- Brings current from a lens's board to a tiny two-phase motor: four lines at 0.125 A.
- Datum: the middle of the motor's four pins. x runs toward the board, y along the motor's shaft.
- Pins: 0.4 mm square, at x ±1.05 and y ±1.15 mm, soldered from above. They rise 0.7 mm past the tail's underside.
- Board end: four solder pads at 1.1 mm pitch, centred on y = 0, at least 10 mm out in x. The joints must be visible from the edge.
- Order across y: the two rear pins go to the two rear pads, the front pins to the front pads.
- It passes a slot 5.5 mm wide and folds at R1.
- The solder joints alone hold it to the motor.
- Our etching needs 0.2 mm between conductors. 2,000,000 a year.

Folding at R1 asks for a thin circuit, so this is one copper layer on polyimide, 0.12 mm thick under its copper, with tracks on one side only. It is etched, covered, tinned and cut.

The head is 5.1 mm square. Its 0.7 mm holes clear the pins' corners by 0.07. Since only solder holds the tail, each land lies in a wide field of copper that anchors it under the cover.

One rear track has to pass behind its neighbour's land. That land is therefore oval, 1.1 mm wide where the others are 1.4 mm round. It reaches the edge of its field behind and toward the board, so the cover anchors it on the other two sides only. The front land nearer the board comes within 0.01 mm of its field's edge toward the middle, so it is anchored on three sides.

At all four lands the copper runs on to the 0.7 mm holes, and only the cover, which isn't drawn, is opened: 1.4 mm round at three, 1.4 x 1.1 mm at the oval one. With the copper cut away there, the solder would meet bare polyimide, and neither hold the tail nor carry its current. The solder fillets' designer is asked to start them on this copper, 0.15 mm above the tail's underside; from 0.12 they would sink 0.03 into it.

The neck is 2.15 mm wide. Four tracks of 0.13 mm with gaps of 0.205 take 1.14 mm of it and leave 0.5 at each edge. A track of about 11 mm has some 0.05 ohm, which is negligible.

The end widens to 4.9 mm for pads of 1.2 x 0.55 mm, from 10.3 to 11.5 mm out. Each has a half hole at the edge, where the solder shows.

The model, in CadQuery:

```python
"""Flex tail. A flexible circuit with one layer of copper; drawn straight, as it is made."""

import cadquery as cq

PIN_PITCH_X = 2.1
PIN_PITCH_Z = 2.3
FLEX_T = 0.12
HEAD_X0, HEAD_X1, HEAD_W, HEAD_R, HEAD_SHOULDER_R = -2.5, 2.6, 5.1, 0.7, 1.1
NECK_W, NECK_R = 2.15, 0.5
END_X0, END_X1, END_W = 8.6, 11.5, 4.9
END_REAR_R, END_FRONT_R, END_CORNER_R = 0.7, 0.85, 0.3
LAND_D, OVAL_LAND_W, LAND_HOLE_D = 1.4, 1.1, 0.7
TRACK_W, TRACK_GAP, COPPER_T = 0.13, 0.205, 0.03
COPPER_MARGIN, FIELD_R = 0.52, 0.3
PAD_PITCH, PAD_L, PAD_W, PAD_NOTCH_D = 1.1, 1.2, 0.55, 0.4
PAD_Y = [(1.5 - k) * PAD_PITCH for k in range(4)]
LANE_Y = [(1.5 - k) * (TRACK_W + TRACK_GAP) for k in range(4)]
LANDS = [(x * PIN_PITCH_X / 2, y * PIN_PITCH_Z / 2) for y in (1, -1) for x in (-1, 1)]  # rear coil, then front coil
# the cover, which isn't drawn, is opened LAND_D by LAND_D, or by OVAL_LAND_W at the second land; the copper runs on to the holes
FLEX_OUTLINE = [
    (HEAD_X0, -HEAD_W / 2, HEAD_R), (HEAD_X1, -HEAD_W / 2, HEAD_R), (HEAD_X1, -NECK_W / 2, NECK_R), (END_X0, -NECK_W / 2, NECK_R),
    (END_X0, -END_W / 2, END_FRONT_R), (END_X1, -END_W / 2, END_CORNER_R), (END_X1, END_W / 2, END_CORNER_R), (END_X0, END_W / 2, END_REAR_R),
    (END_X0, NECK_W / 2, NECK_R), (HEAD_X1, NECK_W / 2, HEAD_W / 2 - NECK_W / 2 - HEAD_SHOULDER_R - 0.02), (HEAD_X1, HEAD_W / 2, HEAD_SHOULDER_R), (HEAD_X0, HEAD_W / 2, HEAD_R)]


def outline(corners):
    """A sketch through corners, each rounded to its radius."""
    points = [corner[:2] for corner in corners]
    face = cq.Sketch().polygon(points + points[:1])
    for x, y, radius in corners:
        face = face.reset().vertices(cq.selectors.NearestToPointSelector((x, y, 0))).fillet(radius)
    return face.reset()


def flex_tracks():
    """The four tracks, each from its land through the neck to its pad. The first goes round behind the oval land."""
    (x0, y0), (x1, _) = LANDS[:2]
    behind, beside = (edge + TRACK_GAP + TRACK_W / 2 for edge in (y0 + OVAL_LAND_W / 2, x1 + LAND_D / 2))
    entries = [[(x + abs(y - lane), lane)] for (x, y), lane in zip(LANDS, LANE_Y)]
    entries[0] = [(x0 + behind - y0, behind), (beside - 0.48, behind), (beside, behind - 0.48), (beside, LANE_Y[0] + 0.3), (beside + 0.3, LANE_Y[0])]
    fans = [END_X0 + run for run in (0.35, 0.75, 0.75, 0.35)]
    return [[land, *entry, (fan, lane), (fan + abs(pad - lane), pad), (END_X1 - PAD_L + TRACK_W, pad)]
            for land, entry, fan, lane, pad in zip(LANDS, entries, fans, LANE_Y, PAD_Y)]


def flex_fields():
    """The copper round each land, which anchors it under the cover."""
    (x, y), split, side = LANDS[1], TRACK_GAP / 2, HEAD_W / 2 - COPPER_MARGIN
    left, right, below_lanes = HEAD_X0 + COPPER_MARGIN, HEAD_X1 - COPPER_MARGIN, LANE_Y[3] + TRACK_W / 2
    boxes = [(left, split, -split, side, FIELD_R), (split, split, x + LAND_D / 2, y + OVAL_LAND_W / 2, 2 * FIELD_R),
             (left, -side, -split, -split, FIELD_R), (split, -side, right, below_lanes, FIELD_R)]
    return [[(x0, y0, FIELD_R), (x1, y0, FIELD_R), (x1, y1, r), (x0, y1, FIELD_R)] for x0, y0, x1, y1, r in boxes]


flex = cq.Workplane("XY").placeSketch(outline(FLEX_OUTLINE)).extrude(FLEX_T)

# tracks, fields and pads stand proud
copper = (
    cq.Workplane("XY", origin=(0, 0, FLEX_T))
    .pushPoints([(END_X1 - PAD_L / 2, y) for y in PAD_Y])
    .rect(PAD_L, PAD_W)
    .extrude(COPPER_T)
)
for field in flex_fields():
    copper = copper.union(cq.Workplane("XY", origin=(0, 0, FLEX_T)).placeSketch(outline(field)).extrude(COPPER_T))
for track in flex_tracks():
    copper = copper.union(cq.Workplane("XY", origin=(0, 0, FLEX_T)).polyline(track).offset2D(TRACK_W / 2).extrude(COPPER_T))

land_holes = cq.Workplane("XY").pushPoints(LANDS).circle(LAND_HOLE_D / 2).extrude(1, both=True)
pad_notches = cq.Workplane("XY").pushPoints([(END_X1, y) for y in PAD_Y]).circle(PAD_NOTCH_D / 2).extrude(1, both=True)

result = flex.union(copper).cut(land_holes).cut(pad_notches)
```
